When a breaker trips on leakage, this lever drops to show it; raising it through 85 degrees cocks the trip's spring again. It turns on a 2 mm steel pin. Distances across are from the breaker's middle plane: the cover slot runs from 1.8 to 9 mm, with 6.6 mm of radius free, and the side wall has a 4.6 mm hole with its outer face at 17.8. A pawl with a 1.9 mm eye, between 11.4 and 14.4 mm, must be driven 4.3 mm from the axis, 65 degrees from the grip toward the on side, and pushes back with about 7 N. A return spring of 0.3 mm wire, 4.8 mm inside, lies round the axis from 14.5 to 16.3 mm; its first leg, at the 14.5 mm end, pushes the same drive toward off. The contact handle beside it has a notch to 2.9 mm beyond the middle plane, 8 to 11.5 mm from the axis. That handle must not go on alone, and must go off whenever this one does. We build 300,000 breakers a year.

It is a finger lever and a crank in one, so I mould it in flame-retardant PA6 along the pivot. One piece keeps the crank's angle to the grip fixed.

The drum has a 6.4 mm radius and is 6.9 mm wide, for the 7.2 mm slot. It is cored from the inner side because the crank stands on the outer one. The crank reaches out to 11.3 mm and ends in a 1.8 mm pin, 4.1 mm long, which carries the pawl's whole eye and, just past it, the return spring's leg. With 7 N about 1.6 mm from its root, the pin sees 20 MPa.

A tab on the grip reaches 2.1 mm across the middle plane into the other handle's notch, on the on side of it. The other handle meets the tab when it is raised, and is pushed down when this one falls. It can still fall alone.

The ribbed grip is 17.5 mm wide and ends 16.9 mm from the axis, ribs included.

CAD program (FreeCAD, mm):

```python
"""Leakage handle."""

import FreeCAD as App
import Part
from FreeCAD import Vector
from math import atan2, cos, degrees, radians, sin, sqrt, tan

DRAFT = 0.6
TAPER = tan(radians(DRAFT))
HALF_W = 17.8
MID = 0.7
OFF = 133
DRUM_R = 6.4
HUB_D = 4.4
STEM = 1.8
SLOT = (1.8, 9)
GRIP = [(8.2, -STEM), (12.3, -3, 6), (16.6, -2, 2.1), (16.6, 2, 2.1), (12.3, 3, 6), (8.2, STEM)]
GRIP_X = (0.3, 17.8)
GRIP_BLEND = 0.6
GRIP_RIBS = (1.7, 16)
RIB_PITCH = 0.95
BORE = 2.1
PAWL_CRANK = (4.3, 68)
PAWL_PIN = 1.8
PAWL_EYE = 3.4
PAWL_X = (13, 14.4)
HAMMER_X = (11.1, 12.9)
Z = Vector(0, 0, 1)


def polar(r, angle):
    return r * cos(radians(angle)), r * sin(radians(angle))


def figure(corners, z=0, inset=0):
    """The edges of a polygon; a third number rounds that corner.

    The inset shrinks a counterclockwise polygon and widens a clockwise one.
    """
    points = [Vector(c[0], c[1], z) for c in corners]
    stops = []
    for i, corner in enumerate(corners):
        point = points[i]
        u = (point - points[i - 1]).normalize()
        v = (points[(i + 1) % len(points)] - point).normalize()
        sine = u.cross(v).z
        inward = (v - u) * (1 / sine)
        tip = point + inward * inset
        if corner[2:]:
            r = corner[2] - inset
            reach = r * sine / (1 + u.dot(v))
            middle = tip + inward * r + (u - v).normalize() * r
            stops.append((tip - u * reach, middle, tip + v * reach))
        else:
            stops.append((tip,))
    edges = []
    for stop, following in zip(stops, stops[1:] + stops[:1]):
        if len(stop) == 3:
            edges.append(Part.Arc(*stop).toShape())
        edges.append(Part.makeLine(stop[-1], following[0]))
    return edges


def box(h0, d0, h1, d1):
    return [(h0, d0), (h1, d0), (h1, d1), (h0, d1)]


def pad(corners, z0, z1):
    """A moulded feature from z0 to z1, tapered by the draft."""
    base = Part.Wire(figure(corners, z0))
    end = Part.Wire(figure(corners, z1, abs(z1 - z0) * TAPER))
    return Part.makeLoft([base, end], True, True)


def peg(diameter, z0, z1, x=0, y=0):
    """A round feature from z0 to z1 that narrows by the draft."""
    depth = abs(z1 - z0)
    r0 = diameter / 2
    r1 = r0 - depth * TAPER
    if z1 < z0:
        return Part.makeCone(r1, r0, depth, Vector(x, y, z1))
    return Part.makeCone(r0, r1, depth, Vector(x, y, z0))


def rib_places():
    """Placements along the rim of the grip, with X pointing into the grip."""
    rim = figure(GRIP)[:-1]
    length = sum(edge.Length for edge in rim)
    places = []
    for k in range(-6, 7):
        distance = length / 2 + k * RIB_PITCH
        for edge in rim:
            if distance <= edge.Length:
                break
            distance -= edge.Length
        parameter = edge.getParameterByLength(distance)
        tangent = edge.tangentAt(parameter)
        turn = degrees(atan2(tangent.y, tangent.x)) + 90
        places.append(App.Placement(edge.valueAt(parameter), App.Rotation(Z, turn)))
    return places


def handle():
    """Drum, stem and ribbed grip, pointing along X."""
    inner, outer = SLOT[0] + 0.15, SLOT[1] - 0.15
    middle = (inner + outer) / 2

    # the notch runs on past the rim of the drum
    heel, toe = polar(5.6, -35), polar(DRUM_R, -19)
    notch = [polar(7, -35), heel, tuple(h + 1.3 * (t - h) for h, t in zip(heel, toe))]

    solids = []
    for end in (inner, outer):
        drum = peg(2 * DRUM_R, middle, end).cut(pad(notch, middle, end))
        solids.append(drum.fuse(pad(box(0, -STEM, 9, STEM), middle, end)).removeSplitter())
    for end in GRIP_X:
        grip = pad(GRIP, middle, end)
        rim = [e for e in grip.Edges
               if abs(e.CenterOfMass.z - end) < 0.01 and e.CenterOfMass.x > GRIP[0][0] + 1]
        solids.append(grip.makeFillet(GRIP_BLEND, rim))
    for place in rib_places():
        for end in GRIP_RIBS:
            solids.append(peg(0.6, middle, end).transformed(place.toMatrix()))
    solids.append(Part.makeCylinder(HUB_D / 2, inner - MID - 0.2, Vector(0, 0, MID + 0.2)))
    solids.append(peg(HUB_D, outer, HALF_W))
    body = solids[0].multiFuse(solids[1:]).removeSplitter()

    for tool in (
        peg(BORE + 0.25, MID + 0.2, 12.2),
        Part.makeBox(1.8, 1.8, HALF_W - 14.8, Vector(-0.9, -0.9, 14.8)),  # accessory socket
        peg(1.6, GRIP_X[1], 8, 13.9),
        pad(box(9.2, -0.55, 11.8, 0.55), GRIP_X[1], 8),
        pad(box(9.95, -1.3, 11.05, 1.3), GRIP_X[1], 8),
        peg(1.6, GRIP_X[0], 6.8, 13.9),
        Part.makeCone(0.7, 1.9, 1.2, Vector(13.9, 0, GRIP_X[1] - 0.6)),
    ):
        body = body.cut(tool)
    return body.removeSplitter()


(inner, outer), (r, angle) = SLOT, PAWL_CRANK
shoulder = HAMMER_X[0] + 0.2

depth = outer - 1.4 - inner
core_r = (HUB_D + 0.2) / 2
core = Part.makeCone(core_r, core_r + depth * TAPER, depth, Vector(0, 0, inner))
part = handle().cut(peg(9.6, inner, outer - 1.4).cut(core))

hook = Part.Face(Part.Wire(figure(GRIP, -2.1))).extrude(Vector(0, 0, GRIP_X[0] + GRIP_BLEND + 2.1))
hook = hook.common(Part.makeBox(3, 2.75, 4, Vector(8.2, -3, -2.1)))

# crank for the pawl
z = outer - 0.15
neck = r - sqrt((PAWL_EYE / 2) ** 2 - 1.2 ** 2)
arm = Part.Wire([
    Part.makeLine(Vector(1.6, -1.2, z), Vector(neck, -1.2, z)),
    Part.Arc(Vector(neck, -1.2, z), Vector(r + PAWL_EYE / 2, 0, z), Vector(neck, 1.2, z)).toShape(),
    Part.makeLine(Vector(neck, 1.2, z), Vector(1.6, 1.2, z)),
    Part.makeLine(Vector(1.6, 1.2, z), Vector(1.6, -1.2, z)),
])
crank = Part.Face(arm).extrude(Vector(0, 0, shoulder - z))
pin = peg(PAWL_PIN, shoulder, PAWL_X[1] + 1, r)
crank.rotate(Vector(0, 0, 0), Z, angle - OFF)
pin.rotate(Vector(0, 0, 0), Z, angle - OFF)

result = part.fuse(hook).fuse(crank).fuse(pin).removeSplitter()
Part.show(result)
```
